This wall closes the rear of an equipment bay in the welded chassis of a glass lifter that works outdoors; one serves each side, 240 a year. It leans back 11.7°, standing on the floor plate between a chassis web and a side panel 170 mm apart. Sizes run along the wall from its lower corner at the web. The line of the hood's underside is at least 609 mm up as far as 30 mm from the web, then falls straight to 565 mm at the side panel; keep 4 mm clear. Ballast stands about 4 mm behind the wall, up to 412 mm. On the right side the wall carries a 22 mm mains inlet, plugged in from behind, and beside it an M6 earth screw. The left bay needs a vent of similar size. The wall carries no working load.

A flat profile can be laser-cut from the same S355 plate as the chassis and welded in. It is 170 mm wide, so it meets both web and side panel. Its top is level at 603 mm for the first 30 mm and then slopes to 559 mm, which leaves about 5 mm under the hood's line.

The 22.4 mm inlet hole sits in the middle of the width, 490 mm up, so the plug stays clear of the ballast's top. The earth hole is at the same height, 50 mm away. The plate is 6 mm thick, which gives the M6 earth screw six turns of thread without a nut. Left and right walls are the same piece turned over, with the inlet's hole as the vent on the left, so one drawing and one cutting file serve both.

The model, in build123d:

```python
"""Bay back."""

import math
from build123d import *

PANEL_HOLE = 22.4
BODY_HALF, PANEL_T = 380, 10
FLOOR_Z, FLOOR_T = 150, 12
FLOOR_TOP = FLOOR_Z + FLOOR_T
WEB_Y = 184
WEB_T = 16
WEB_OUT = WEB_Y + WEB_T
BAY_LEAN = 11.7
BAY_T = 6
BAY_WIDE = BODY_HALF - PANEL_T - WEB_OUT
INLET_AT = (85, 490)
EARTH_AT = (35, 490)
HOOD_TOP = 765
HOOD_R = 1600
HOOD_SLOPE = 31
HOOD_CREST = 1080
HOOD_END = 1376
HOOD_SEAM = 215
HOOD_TILT = 17
UP = (0, 0, 1)


def outline(points):
    with BuildSketch() as sketch:
        Polygon(*[p[:2] for p in points], align=None)
        for x, y, *radius in points:
            if radius:
                fillet(sketch.vertices().sort_by_distance((x, y, 0))[0], radius[0])
    return sketch.sketch


def hood_depth(x):
    """How far the hood's crown lies under its crest at x."""
    run = min(max(HOOD_CREST - x, 0), HOOD_R * math.sin(math.radians(HOOD_SLOPE)))
    return HOOD_R - math.sqrt(HOOD_R ** 2 - run ** 2) + max(HOOD_CREST - x - run, 0) * math.tan(math.radians(HOOD_SLOPE))


def shoulder_z(x, y):
    """The height of the shoulder's outer skin."""
    return HOOD_TOP - (y - HOOD_SEAM) * math.tan(math.radians(HOOD_TILT)) - hood_depth(x) / math.cos(math.radians(HOOD_TILT))


high = [(min(shoulder_z(HOOD_END, y), HOOD_TOP - 5) - 8 - FLOOR_TOP) / math.cos(math.radians(BAY_LEAN)) for y in (WEB_OUT, WEB_OUT + BAY_WIDE)]
with BuildPart() as plate:
    extrude(outline([(0, 0), (BAY_WIDE, 0), (BAY_WIDE, high[1]), (30, high[0]), (0, high[0])]), BAY_T, UP)
    with Locations(INLET_AT):  # the mains inlet on the right, a vent on the left
        Hole(PANEL_HOLE / 2)
    with Locations(EARTH_AT):
        Hole(6 / 2)

result = plate.part
```
